- The fixed axle of the toothed feed wheel in the narrow post of a sewing machine.
- Datum: the flat seat on the cast-iron post; distances run outward from it.
- Behind the seat the post is 5.6 mm thick, with an M3 thread right through. Another part covers the far side.
- The wheel has a 4 mm bore. Its hub reaches from 0.1 to 4.9 mm; from there to its face at 6.2 mm it has a recess 8.2 mm wide.
- The wheel must turn freely and be held endwise.
- The needle passes 6.95 mm from the seat, in front of the axle.
- Work presses on the wheel with about 50 N and drags on it with up to 30 N. The wheel turns in steps of at most 22 degrees.
- It is fitted and removed from the needle's side.
- 2,000 a year.

A wheel on a seat, with a needle passing close in front, needs an axle that ends flush with the wheel. I turn it from C45 bar as one piece: thread, journal and head.

The journal is 3.96 mm thick, 0.04 mm under the wheel's bore, and 5 mm long. The hub takes up 4.8 mm of that, so the wheel keeps 0.2 mm of end play however firmly the stud is tightened.

The head is 6.6 mm wide and 1.2 mm thick. It lies wholly in the wheel's recess and ends level with its face, 0.75 mm from the needle. It has a screwdriver slot, 1 mm wide and 0.6 mm deep.

The M3 foot is 5.5 mm long and stays inside the 5.6 mm wall. A relief under the journal lets its shoulder pull up flat on the seat, which sets the stud square. Its shape alone does not keep it from working loose, and one and a half turns would bring the head against the needle. So it goes in with a drop of medium threadlocker on the end of the thread, clear of the journal; a screwdriver still gets it out.

CAD program (CadQuery, mm):

```python
"""Wheel stud. Its thread goes in with medium threadlocker."""

import cadquery as cq

PLAY = 0.04  # comes off a shaft that runs or slides in its bore
PITCH = {1.6: 0.35, 2: 0.4, 3: 0.5, 4: 0.7, 5: 0.8, 6: 1, 8: 1.25}
WHEEL_SLOT = (1, 0.6)
STUD_RELIEF = 1.5


def driver_slot(top, width, depth):
    return cq.Workplane("XY", origin=(0, 0, top - depth)).rect(20, width).extrude(depth)


def screw_foot(d, length):
    """The outline of a thread under a shoulder at z = 0, with its chamfer and relief."""
    r, root = d / 2, d / 2 - 0.7 * PITCH[d]
    return [(0, -length), (root, -length), (r, r - root - length), (r, root - r - STUD_RELIEF), (root, -STUD_RELIEF), (root, 0)]


result = (
    cq.Workplane("XZ")
    .polyline([*screw_foot(3, 5.5), (2 - PLAY / 2, 0), (2 - PLAY / 2, 5), (3.3, 5), (3.3, 6.2), (0, 6.2)])
    .close()
    .revolve(360, (0, 0, 0), (0, 1, 0))
    .cut(driver_slot(6.2, *WHEEL_SLOT))
)
```
